Front housing of a gamma probe that hangs under a drone. Origin on the probe's axis, y backward, z up, mm.
- Inside: a crystal can 58 across, from y = −163.5 to −107.5, then a photomultiplier, both in foam. In front of and round the crystal the wall may take a tenth at most of 60 keV gammas.
- Behind: a flat aluminium bulkhead, 88 square, its face at y = −56, with M3 threads at (±35.5, ±35.5), 7 deep. It has a 62 bore, and screw pockets that start 39 from the axis. The joint must keep out water jets.
- Above: a yoke from y = −82 to −42, its underside at z = 46, with a channel 32.3 wide and 9 deep. An M4 bolt crosses it at y = −73, z = 50. The probe is offered up from below.
- The bolt carries about 30 N at peak lift.

Thirty are needed each year.

The wall in front of the crystal decides the material. PA12, 2.5 mm thick, is 0.25 g/cm² and takes about 5 % at 60 keV; the same wall in aluminium would take 17 %. Printing it in nylon powder joins tube, flange and hanging lug without a mould.

The tube is 69 mm outside and 64 inside, which leaves 3 mm round the can for foam. It is 2.5 mm thick all round the crystal, as the lug and its ramp start behind it.

The flange is 88 mm square and 12 mm thick, with a 9 mm fillet at the tube. Screw heads sink 6 mm into it, which leaves 6 mm under them. A groove in its rear face, 2.4 mm deep, takes a 66 by 3 mm O-ring with 0.6 mm of squeeze. It ends 37.2 mm from the axis, inside the bulkhead's screw pockets.

The lug is 32 mm wide, with 2 mm chamfers that find the channel. A ramp in front ties it to the tube.

The part in FreeCAD (millimetres):

```python
"""Probe nose."""

import FreeCAD as App
import Part
from FreeCAD import Vector

CLEAR = {3: 3.4, 4: 4.5, 5: 5.5}
YOKE_Y = 62
YOKE_LEN = 40
YOKE_Z = 324
RAIL_W = 32
RAIL_TOP = 9
CROSS_Y = 73
CROSS_Z = 4
RAIL_LEAD = 2
PROBE_Z = 278
NOSE_D = 69
NOSE_T = 2.5
NOSE_Y = -170
FLANGE_Y = -68
BULKHEAD_Y = (-56, -45)
SQUARE = 88
SQUARE_R = 8
NOSE_SCREW = 35.5
ORING_ID, ORING_CORD = 66, 3
BACK = Vector(-1, 0, 0)
FORE = Vector(0, -1, 0)
AFT = Vector(0, 1, 0)


def corners(x, y):
    return [(x, y), (-x, y), (-x, -y), (x, -y)]


def figure(points):
    return Part.Face(Part.makePolygon(points + points[:1]))


def boss(d, at, way, length):
    return Part.makeCylinder(d / 2, length, Vector(*at), way)


def ring(od, bore_d, at, way, length):
    return boss(od, at, way, length).cut(boss(bore_d, at, way, length))


def rail_lug():
    """The block that a yoke's channel takes."""
    foot, top = NOSE_D / 2 - 6, YOKE_Z + RAIL_TOP - PROBE_Z
    start, length = -YOKE_Y - YOKE_LEN / 2, YOKE_Y + YOKE_LEN / 2 + BULKHEAD_Y[0]
    side = [(RAIL_W / 2, foot), (RAIL_W / 2, top - RAIL_LEAD), (RAIL_W / 2 - RAIL_LEAD, top)]
    outline = side + [(-x, z) for x, z in reversed(side)]
    block = figure([Vector(x, start, z) for x, z in outline]).extrude(AFT * length)
    return block.cut(boss(CLEAR[4], (RAIL_W / 2, -CROSS_Y, YOKE_Z + CROSS_Z - PROBE_Z), BACK, RAIL_W))


face = -YOKE_Y - YOKE_LEN / 2

nose = boss(NOSE_D, (0, NOSE_Y, 0), AFT, FLANGE_Y - NOSE_Y)
nose = nose.makeFillet(4, [e for e in nose.Edges if abs(e.CenterOfMass.y - NOSE_Y) < 0.001])

thick = BULKHEAD_Y[0] - FLANGE_Y
flange = Part.makeBox(SQUARE, thick, SQUARE, Vector(-SQUARE / 2, FLANGE_Y, -SQUARE / 2))
flange = flange.makeFillet(SQUARE_R, [e for e in flange.Edges if abs(e.Length - thick) < 0.001])

part = nose.fuse(flange).removeSplitter()
part = part.makeFillet(9, [e for e in part.Edges if abs(e.CenterOfMass.y - FLANGE_Y) < 0.001 and e.Length > 100])

rib_w = RAIL_W - 2
rib = figure([
    Vector(-rib_w / 2, y, z)
    for y, z in [(face, NOSE_D / 2 - 6), (face, SQUARE / 2), (face - 14, NOSE_D / 2 - 2), (face - 14, NOSE_D / 2 - 6)]
]).extrude(Vector(rib_w, 0, 0))
part = part.fuse(rail_lug()).fuse(rib).removeSplitter()

rear = (0, BULKHEAD_Y[0], 0)
part = part.cut(boss(NOSE_D - 2 * NOSE_T, rear, FORE, BULKHEAD_Y[0] - NOSE_Y - NOSE_T))
part = part.cut(ring(ORING_ID + 2.8 * ORING_CORD, ORING_ID, rear, FORE, 0.8 * ORING_CORD))
for x, z in corners(NOSE_SCREW, NOSE_SCREW):
    part = part.cut(boss(CLEAR[3], (x, FLANGE_Y, z), AFT, thick))
    part = part.cut(boss(6.5, (x, FLANGE_Y, z), AFT, 6))

result = part.removeSplitter()
Part.show(result)
```
